Needed: 3,000 rear end shields a year for a servo motor with an encoder behind its shaft. The datum is the joint with the housing; plus is rearward.
- Housing: 192 mm square, mouth 182 mm wide and 8.5 mm deep, four M8 threads on a 215 mm circle.
- Winding in the housing: its links, 61 to 76 mm from the axis, reach to -2 mm; the two leads of its temperature sensor go on to a plug beside the encoder.
- Bearing 62 x 16 mm, from -17 to -1 mm, free to slide; 0.5 kN radial. A wave spring behind it needs 3 mm and pushes with 380 N.
- Encoder, 56 mm across, from +11 mm. Its holding plate screws down at +10.5 mm with two M3 screws 96 mm apart.
- Encoder cover: four M4 screws at ±74 and ±47 mm, on a flat face at +42 mm.
- Signal connector on top: 26 mm square, 44 mm off centre, at +21 mm, four M3 screws at 20 mm pitch, with a way inside for its harness.
- M8 thread for a lifting lug in the rear face, 84 mm above the axis and 39 mm off centre, on the side away from the connector.
- Coolant spray.

Bearing seat and pilot must run true to each other, so both are turned in one chucking. The blank is A356 from a gravity die, because the corners are heavy.

The bearing bore is 62.02 mm and ends in a step at +2 mm, which gives the spring its 3 mm. Behind it, a well 114 mm wide takes the encoder, with two posts for the plate's M3 screws. Eight ribs 5 mm thick join the well to the rim.

Hollows lighten the corners beside the tie screws. There would be eight, but the one under the signal connector stays full to hold its M3 threads. The connector's seat is milled about 1.4 mm into the sloping top, with a 13 mm hole for the harness, which goes on through a slot in the well's wall.

The M8 heads sink 9 mm into the rear face. The pilot carries an O-ring groove.

The part in build123d (millimetres):

```python
"""Rear shield. z runs rearward along the shaft and y points up; the joint with the housing, the brief's datum, is at z = 315."""

import math
from functools import cache
from build123d import *

SQUARE, CORNER = 192, 21
HALF = SQUARE / 2
Z_REAR = 315
Z_BACK = 357
STOCK = 1  # on the turned faces of the castings
DRAFT, CORE_DRAFT = 1, 1.5
SKIN = 3  # closes a cored hole until it is drilled
LEAD = 0.8  # lead-in chamfers
PITCH = {2.5: 0.45, 3: 0.5, 4: 0.7, 5: 0.8, 6: 1, 8: 1.25, 12: 1.75}
CLEAR = {2.5: 2.9, 3: 3.4, 4: 4.5, 5: 5.5, 8: 9}
FLANGE_PCD = 215
WEB = 5
CAP_PCD = 89
PILOT_D, PILOT_H, PILOT_PLAY, ROOM_D = 182, 8, 0.08, 171
GROOVE_D = 178.8
GROOVE_W = 2.7
GROOVE_AT = 3.5
VOID_FROM, VOID_WALL, VOID_R, VOID_RIB = 47, 5, 94, 18
Z_REAR_SEAT = 348
TIE_SINK = 15
RIB, RIBS = 5, 8
REAR_BEARING, Z_REAR_BEARING = (30, 62, 16), 298
HUB_WALL = 6
SEAT_PLAY = 0.02  # H6
SPRING_ROOM = 3
Z_SPRING = Z_REAR_BEARING + REAR_BEARING[2]
Z_REAR_HUB, REAR_WAY = Z_REAR_BEARING - 2, 40
WELL_D, Z_WELL = 114, 322
Z_ENCODER = 326
HARNESS_ANGLE, HARNESS_W, HARNESS_FROM, HARNESS_TO, Z_HARNESS = 62, 14, 49, 66, 340
STAY_T = 0.5
STAY_PCD = 96
STAY_BOSS = 4
STAY_BOSS_D = 9
Z_STAY = Z_ENCODER - STAY_T
COVER_SCREWS = [(sx * 74, sy * 47) for sx in (1, -1) for sy in (1, -1)]
M4_DEPTH = 9
SIGNAL_X = 44
Z_SIGNAL = 336
SIGNAL_SQUARE = 26
SIGNAL_PITCH = 20
SIGNAL_HOLE = 13
SIGNAL_SCREWS = [(sx * SIGNAL_PITCH / 2, sz * SIGNAL_PITCH / 2) for sx in (1, -1) for sz in (1, -1)]
SIGNAL_SEAT = SIGNAL_SQUARE + 4
Y_SIGNAL = HALF - 1.8
M3_DEPTH, SIGNAL_DEPTH = 7, 30
RECESS_D = 22
RECESS_H = 0.8
LUG_AT = (-39, 84)
LUG_DEPTH = 14
MAX_Z = (Align.CENTER, Align.CENTER, Align.MAX)


def tan(degrees):
    return math.tan(math.radians(degrees))


def polar(r, degrees):
    return r * math.cos(math.radians(degrees)), r * math.sin(math.radians(degrees))


def on_diagonals(pcd):
    return [polar(pcd / 2, 45 + 90 * k) for k in range(4)]


def level(z):
    return Plane.XY.offset(z)


def on_top(x, z, y=HALF):
    """A place on the top face, with its own z pointing up and its own y toward the housing."""
    return Plane(origin=(x, y, z), x_dir=(1, 0, 0), z_dir=(0, 1, 0))


def half_section(points, round_at=(), radius=0):
    """A closed (r, z) outline to revolve about z, rounded at the points numbered in round_at."""
    with BuildSketch(Plane.XZ) as section:
        Polygon(*points, align=None)
        if round_at:
            fillet([section.vertices().sort_by_distance(points[k])[0] for k in round_at], radius)
    return section.sketch


def ring_section(inside, outside, z0, z1):
    return half_section([(inside / 2, z0), (outside / 2, z0), (outside / 2, z1), (inside / 2, z1)])


def drill_depth(d, depth):
    """How deep the tap drill's full diameter goes under a thread of that depth."""
    return depth + round(1.6 * PITCH[d] + 0.05, 1)


def tap_drill(d):
    return {2.5: 2.05, 8: 6.8, 12: 10.2}.get(d, d - PITCH[d])


@cache
def tapped_hole(d, depth, point=140):
    """A blind thread from z = 0 downward, with the tap drill's hole under it."""
    r, floor = tap_drill(d) / 2, drill_depth(d, depth)
    with BuildPart() as hole:
        revolve(half_section([(0, 0), (d / 2, 0), (d / 2, -depth), (r, -depth), (r, -floor), (0, -floor - r / tan(point / 2))]), Axis.Z)
    return hole.part


@cache
def core_pin(d, depth):
    """A cored hole from z = 0 downward."""
    with BuildPart() as pin:
        Cone(d / 2 - depth * tan(CORE_DRAFT), d / 2, depth, align=MAX_Z)
    return pin.part


def octagon(width, height, corner):
    with BuildSketch() as outline:
        Rectangle(width, height)
        chamfer(outline.vertices(), corner)
    return outline.sketch


@cache
def corner_voids():
    """The eight hollows beside the tie screws."""
    with BuildSketch() as voids:
        add(octagon(SQUARE - 2 * VOID_WALL, SQUARE - 2 * VOID_WALL, CORNER - 2 * VOID_WALL * tan(22.5) / math.sqrt(2)))
        Circle(VOID_R, mode=Mode.SUBTRACT)
        for turn in (0, 90):
            Rectangle(2 * VOID_FROM, SQUARE, rotation=turn, mode=Mode.SUBTRACT)
            Rectangle(VOID_RIB, 2 * SQUARE, rotation=turn + 45, mode=Mode.SUBTRACT)
        fillet(voids.vertices(), 2.5)
    return voids.sketch


def pilot_outline(z, way):
    """(r, z) along a shield's pilot, from its end to the joint face at z; way is the side it stands on."""
    r, end = (PILOT_D - PILOT_PLAY) / 2, z + way * PILOT_H
    return [(r - LEAD, end), (r, end - way * LEAD), (r, z)]


def rim_cut(outline, way):
    """What is turned off the end of a spigot, round it and from the face that it stands on."""
    (_, end), (_, foot), inside = outline[0], outline[-1], ROOM_D / 2 - 2
    return half_section([(inside, end), *outline, (SQUARE, foot), (SQUARE, end + way * STOCK), (inside, end + way * STOCK)])


def groove_cut(z, way):
    return ring_section(GROOVE_D, SQUARE, z + way * GROOVE_AT - GROOVE_W / 2, z + way * GROOVE_AT + GROOVE_W / 2)


def ribs(r0, r1, z, amount):
    with BuildPart() as star:
        with BuildSketch(level(z)):
            with PolarLocations((r0 + r1) / 2, RIBS):
                Rectangle(r1 - r0, RIB)
        extrude(amount=amount, taper=CORE_DRAFT)
    return star.part


R_REAR_SEAT = (REAR_BEARING[1] + SEAT_PLAY) / 2
HUB_REACH = CAP_PCD / 2 + 8
Z_SPRING_SEAT = Z_SPRING + SPRING_ROOM
REAR_BORE = [(R_REAR_SEAT + LEAD, Z_REAR_HUB), (R_REAR_SEAT, Z_REAR_HUB + LEAD), (R_REAR_SEAT, Z_SPRING_SEAT),
             (REAR_WAY / 2, Z_SPRING_SEAT), (REAR_WAY / 2, Z_WELL)]
STAY_SCREWS = [(STAY_PCD / 2, 0), (-STAY_PCD / 2, 0)]


@cache
def rear_shield_casting():
    nose, front, joint, plate, back = Z_REAR_HUB - STOCK, Z_REAR - PILOT_H - STOCK, Z_REAR - STOCK, Z_BACK - WEB, Z_BACK + STOCK
    seat, hub, well, slope = REAR_BEARING[1] / 2 - STOCK, REAR_BEARING[1] / 2 + HUB_WALL, WELL_D / 2, tan(CORE_DRAFT)
    with BuildPart() as shield:
        with BuildSketch(level(joint)):
            add(octagon(SQUARE, SQUARE, CORNER))
        extrude(amount=back - joint, taper=DRAFT)
        fillet(shield.edges().filter_by_position(Axis.Z, Z_REAR, back), 2.5)
        revolve(half_section([(0, front), (PILOT_D / 2 + STOCK, front), (PILOT_D / 2 + STOCK + 0.3, joint), (0, joint)]), Axis.Z)
        revolve(half_section([(0, nose), (hub, nose), (hub + (front - nose) * slope, front), (0, front)]), Axis.Z)
        # ring-shaped room for the leads, bearing bore and the encoder's well
        room = [(ROOM_D / 2, front), (ROOM_D / 2 - (plate - front) * slope, plate), (well + WEB, plate), (well + WEB - 1, Z_WELL - WEB),
                (hub + (Z_WELL - WEB - nose) * slope, Z_WELL - WEB), (hub + (front - nose) * slope, front)]
        revolve(half_section(room, (1, 2, 3, 4), 3), Axis.Z, mode=Mode.SUBTRACT)
        bore = [(0, nose), (seat + 0.3, nose), (seat - 0.3, Z_SPRING_SEAT - STOCK), (REAR_WAY / 2 - STOCK, Z_SPRING_SEAT - STOCK),
                (REAR_WAY / 2 - STOCK - 0.3, Z_WELL - SKIN), (0, Z_WELL - SKIN)]
        revolve(half_section(bore), Axis.Z, mode=Mode.SUBTRACT)
        revolve(half_section([(0, Z_WELL), (well - 1, Z_WELL), (well, back), (0, back)], (1,), 2), Axis.Z, mode=Mode.SUBTRACT)
        add(ribs(well + 1, ROOM_D / 2 + 1, plate + 1, -24))
        # posts for the encoder's holding plate, with room for their threads under the well's floor
        for z, height in ((Z_WELL - WEB + 1, -STAY_BOSS), (Z_WELL, Z_STAY - Z_WELL)):
            with BuildSketch(level(z)):
                with Locations(*STAY_SCREWS):
                    Circle(STAY_BOSS_D / 2)
            extrude(amount=height, taper=3)
        # the hollow under the signal connector is left out
        for void in corner_voids().faces():
            if not 0 < void.center().X < void.center().Y:
                extrude(void.moved(Pos(0, 0, joint)), amount=plate - joint, dir=(0, 0, 1), taper=CORE_DRAFT, mode=Mode.SUBTRACT)
        with Locations(*[(x, y, back) for x, y in on_diagonals(FLANGE_PCD)]):
            add(core_pin(TIE_SINK, back - Z_REAR_SEAT), mode=Mode.SUBTRACT)
    return shield.part


with BuildPart() as shield:
    add(rear_shield_casting())
    revolve(rim_cut(pilot_outline(Z_REAR, -1), -1), Axis.Z, mode=Mode.SUBTRACT)
    revolve(groove_cut(Z_REAR, -1), Axis.Z, mode=Mode.SUBTRACT)
    revolve(half_section([(0, Z_REAR_HUB - STOCK), (HUB_REACH, Z_REAR_HUB - STOCK), (HUB_REACH, Z_REAR_HUB), *REAR_BORE, (0, Z_WELL)]), Axis.Z, mode=Mode.SUBTRACT)
    split(bisect_by=level(Z_BACK), keep=Keep.BOTTOM)
    with Locations(*[(x, y, Z_BACK) for x, y in on_diagonals(FLANGE_PCD)]):
        Hole(CLEAR[8] / 2, Z_BACK - Z_REAR)
    with Locations((*LUG_AT, Z_BACK)):
        add(tapped_hole(8, LUG_DEPTH), mode=Mode.SUBTRACT)
    with Locations(*[(x, y, Z_BACK) for x, y in COVER_SCREWS]):
        add(tapped_hole(4, M4_DEPTH), mode=Mode.SUBTRACT)
    with Locations(*[(x, y, Z_STAY) for x, y in STAY_SCREWS]):
        add(tapped_hole(3, M3_DEPTH, 118), mode=Mode.SUBTRACT)
    with BuildSketch(level(Z_HARNESS)):
        with PolarLocations((HARNESS_FROM + HARNESS_TO) / 2, 1, HARNESS_ANGLE):
            SlotCenterToCenter(HARNESS_TO - HARNESS_FROM, HARNESS_W)
    extrude(amount=Z_BACK - Z_HARNESS, mode=Mode.SUBTRACT)
    # flat seat for the signal connector
    with BuildSketch(on_top(SIGNAL_X, Z_SIGNAL, Y_SIGNAL)):
        RectangleRounded(SIGNAL_SEAT, SIGNAL_SEAT, 5)
    extrude(amount=HALF - Y_SIGNAL, mode=Mode.SUBTRACT)
    with Locations(on_top(SIGNAL_X, Z_SIGNAL, Y_SIGNAL)):
        Cylinder(SIGNAL_HOLE / 2, SIGNAL_DEPTH, align=MAX_Z, mode=Mode.SUBTRACT)
        Cylinder(RECESS_D / 2, RECESS_H, align=MAX_Z, mode=Mode.SUBTRACT)
    with Locations(*[on_top(SIGNAL_X + x, Z_SIGNAL + z, Y_SIGNAL) for x, z in SIGNAL_SCREWS]):
        add(tapped_hole(3, M3_DEPTH), mode=Mode.SUBTRACT)

result = shield.part
```
